This plate is the top of a welded floor stand and carries a robot arm that can stop hard. Sizes are from the plate's centre.

- The arm's round foot, 190 mm across, rests on the top face. Its connector pad, 90 mm wide, ends 100 mm out at 90°.
- Four M8 bolts come from above on a 170 mm circle, at 45°, 135°, 225° and 315°.
- Two dowels, 8 × 16 mm, locate the foot on a 174 mm circle, at 0° and 180°. The foot's holes for them are 8 mm deep.
- A 140 mm square plate, 8 mm thick, is welded centrally underneath. The bolts' threads continue through it.
- A brake stop tips the arm's foot with 1,150 N m.
- The top must be flat after welding, and people brush past the corners.
- 3,000 are needed a year.

The foot needs 190 mm and its pad reaches 100 mm from the centre, so a 200 mm square carries both, with one edge level with the pad. I cut the corners off by 15 mm and round what is left to 6 mm, for the people who pass.

I laser-cut it from S235, which welds easily. Welding warps a plate, so it is cut thicker and its top is faced to 9 mm afterwards.

Tipped over a diagonal, the worst bolt takes 1,150,000 / (2 × 85) = 6.8 kN. The M8 threads go right through, and with the plate below they are 17 mm long.

The dowel holes are 7.98 mm for a press fit. They lie outside the lower plate, so they can be reamed through, and 9 mm of steel remains to the edge. A dowel flush with the underside stands 7 mm proud, within the foot's 8 mm.

The model, in CadQuery:

```python
"""Stand plate. Its top is faced after welding. The four threads for the foot's bolts run on through the 8 mm plate welded underneath: 17 long, they bear 50 kN each."""

import math

import cadquery as cq

PRESS = 0.02
BASE_DOWEL = (8, 16)
BASE_DOWEL_PCD = 174
BASE_DOWELS_AT = (0, 180)
BASE_PCD = 170
BASE_M = 8
BASE_BOLTS_AT = (45, 135, 225, 315)
TOP_PLATE = 200
TOP_PLATE_T = 9
TOP_PLATE_CORNER = 15


def polar(pcd, angles):
    return [
        (pcd / 2 * math.cos(math.radians(a)), pcd / 2 * math.sin(math.radians(a)))
        for a in angles
    ]


plate = (
    cq.Workplane("XY")
    .box(TOP_PLATE, TOP_PLATE, TOP_PLATE_T, centered=(True, True, False))
    .edges("|Z")
    .chamfer(TOP_PLATE_CORNER)
    .edges("|Z")
    .fillet(6)
    .faces(">Z")
    .workplane(origin=(0, 0, TOP_PLATE_T))
    .pushPoints(polar(BASE_PCD, BASE_BOLTS_AT))
    .hole(BASE_M)
    .faces(">Z")
    .workplane(origin=(0, 0, TOP_PLATE_T))
    .pushPoints(polar(BASE_DOWEL_PCD, BASE_DOWELS_AT))
    .hole(BASE_DOWEL[0] - PRESS)
)

result = plate
```
